We need the lid over the dust bin of a robot vacuum, 50,000 a year; it is part of the visible top and opens by hand. Measure from the centre of the round deck, y rearwards, z up from the lid's underside. The lid lies in a recess of 126 mm radius, behind a fixed panel that ends at y = -41.5, and its top is flush at z = 3. A push on the lid frees its latch, so the floor of the recess lies at z = -2 behind y = -23.

Two hinge arms, 12 mm wide, stand at x = ±66 and swing about an axis at y = -53.5, z = -6. Each has a tenon 12 × 6 mm, centred at y = -34.5 and reaching z = 0, and a foot 3 mm thick with its top at z = -5.3 and two screw holes 6 mm apart across at y = -28.6, for thread-forming screws 2.2 × 9.5 mm. Deck slots 15.6 mm wide, from y = -39.5 to -25, leave room there. A latch strike 8 mm square and 1 mm thick sits flush in the underside at (0, 91). Two foam pads at (±58, 30) push up with 9 N in all.

The lid is a visible plate with a few exact seats underneath, so I mould it in ABS, gated at the straight edge, and paint it. It is 3 mm thick, like the panel, and leaves the 2 mm under it free for the push that frees the latch. A radius of 125 mm leaves a 1 mm gap round the rim, and the straight edge at y = -39.5 leaves 2 mm to the panel.

Each tenon enters a socket 2 mm deep that widens downward by 8° a side to lead it in. It takes the side loads, so the screws only clamp. For these, one slot-shaped boss per arm reaches down to the foot at z = -5.3. The 1.7 mm pilot holes run on into the plate and stop 1.3 mm below the show face. With these two holes alone, each boss would be solid between them, 4.3 by 4.6 mm, where a 3 mm ABS plate bears about 1.8 mm before its show face sinks, and paint won't hide that. So a third 1.7 mm hole, midway between the two and to the same depth, cores each boss; it takes no screw, and leaves 1.3 mm of wall to either pilot hole.

The foam's 9 N acts 83.5 mm behind the hinge axis, so the latch, 144.5 mm behind it, bears about 5 N. Its strike is glued into a pocket 8.3 mm square and 1 mm deep.

The model, in OpenSCAD:

```openscad
/* Lid. Here z is the height above the floor: the lid's underside, the brief's z = 0, lies at z = 84. */

$fn = 96;
EPS = 0.01;

HEIGHT = 87;
WALL = 3;
DRAFT = 1; // degrees
LONG_DRAFT = 0.6; // on deep walls and in bores
SMALL_PILOT = 1.7;
SMALL_BOSS = 4.6;
DISC_R = 125;
DECK_Z = HEIGHT - WALL; // underside of lid and panel
LID_Y = -39.5;
HINGE = [-53.5, 78];
HINGE_X = 66;
HINGE_W = 12;
TENON = [16, 22];
FOOT_Z = 78.7;
FOOT_SCREW = 24.9;
FOOT_PITCH = 6;
LID_SCREWS = [for (way = [-1, 1]) [HINGE_X + way * FOOT_PITCH / 2, HINGE[0] + FOOT_SCREW]];
LATCH = [0, 91];
LATCH_W = 8;
STRIKE_T = 1;

FOOT = [HINGE_X, HINGE[0] + FOOT_SCREW];
SOCKET = [HINGE_X, HINGE[0] + (TENON[0] + TENON[1]) / 2];

// The children and their twins on the other side of the robot.
module both() {
    for (side = [0, 1])
        mirror([side, 0, 0]) children();
}

module level(z) {
    translate([0, 0, z]) children();
}

// Extrudes a convex outline up or down; it narrows on its way by the angle, or widens if that is negative.
module drafted(amount, angle = DRAFT) {
    h = abs(amount);
    mirror([0, 0, amount < 0 ? 1 : 0])
        hull() {
            linear_extrude(EPS) children();
            translate([0, 0, h - EPS])
                linear_extrude(EPS)
                    offset(delta = -h * tan(angle)) children();
        }
}

module holes(points, d, z0, z1) {
    for (p = points)
        translate([p[0], p[1], z0 - EPS])
            cylinder(d = d, h = z1 - z0 + EPS);
}

module disc_part(y, r = DISC_R) {
    offset(r = 3) offset(delta = -3)
        intersection() {
            circle(r, $fn = 360);
            translate([-1.5 * DISC_R, y]) square([3 * DISC_R, 2 * DISC_R]);
        }
}

module slot(length, width) {
    hull()
        for (way = [-1, 1])
            translate([way * (length - width) / 2, 0]) circle(d = width);
}

module socket_outline(margin) {
    translate(SOCKET)
        square([HINGE_W + margin, TENON[1] - TENON[0] + margin], center = true);
}

difference() {
    union() {
        level(DECK_Z) drafted(WALL) disc_part(LID_Y);
        both() {
            level(DECK_Z + EPS) drafted(-2 - EPS) socket_outline(2.9);
            // bosses for the feet of the hinge arms
            level(FOOT_Z)
                drafted(DECK_Z - FOOT_Z + EPS, -LONG_DRAFT)
                    translate(FOOT) slot(FOOT_PITCH + SMALL_BOSS, SMALL_BOSS);
        }
    }
    both() {
        // the sockets widen to lead the tenons in
        level(DECK_Z) drafted(-2 - EPS, -8) socket_outline(0.1);
        holes(LID_SCREWS, SMALL_PILOT, FOOT_Z, HEIGHT - 1.3);
        holes([FOOT], SMALL_PILOT, FOOT_Z, HEIGHT - 1.3); // cores each boss between its screws, against sink marks
    }
    // seat of the latch's strike
    level(DECK_Z - EPS)
        drafted(STRIKE_T + EPS)
            translate(LATCH) square(LATCH_W + 0.3, center = true);
}
```
